Please design the shim that closes the gap between a bolted-on steel frame member and the rear face of a machine leg. The gap is 4 mm nominally, but welding leaves it anywhere from 1 to 6.

The leg is 170 wide. The least tall of the spaces is 125 high. M10 bolts pass through in two columns, 65 either side of the middle. Their heights differ between the four places it is used, measured from the shim's middle: -47 and +47 at two of them; -45 and +29; -44 and +32. One outline should serve all four.

The shim is put in before the bolts and is then clamped by them. The joint must also conduct to earth, in a shop with coolant mist. Four go into each machine, 800 a year.

One outline has to suit three bolt patterns, so each column gets a slot instead of two holes. The slots are 11 wide and 106 long overall. Their end centres lie 47.5 above and below the middle, which takes in every listed bolt height. They can be closed at both ends because the shim goes in first, and a closed frame stays in one piece when handled.

The plate is 160 x 120, inside the leg's width and the 125 space, with corners of 4. It is laser-cut from S235. The standard piece is 4 thick; the same cutting outline in sheet from 1 to 6 covers the spread of gaps.

Zinc plating rather than paint keeps rust off and lets the clamped faces conduct.

The part in build123d (millimetres):

```python
"""Frame shim. Its thickness is picked from 1 to 6 to suit the gap."""

from build123d import *

CLEAR = {3: 3.4, 4: 4.5, 5: 5.5, 6: 6.6, 8: 9, 10: 11, 16: 17.5}
FRAME_PLAY, SHIM_H, SHIM_SLOT = 4, 120, 106  # FRAME_PLAY is the nominal gap, and so the standard thickness
LEG_BOLT_SPAN = 130
TAB_W = 160

with BuildPart() as part:
    with BuildSketch():
        RectangleRounded(TAB_W, SHIM_H, 4)
        with GridLocations(LEG_BOLT_SPAN, 0, 2, 1):
            SlotOverall(SHIM_SLOT, CLEAR[10], rotation=90, mode=Mode.SUBTRACT)
    extrude(amount=FRAME_PLAY)

result = part.part
```
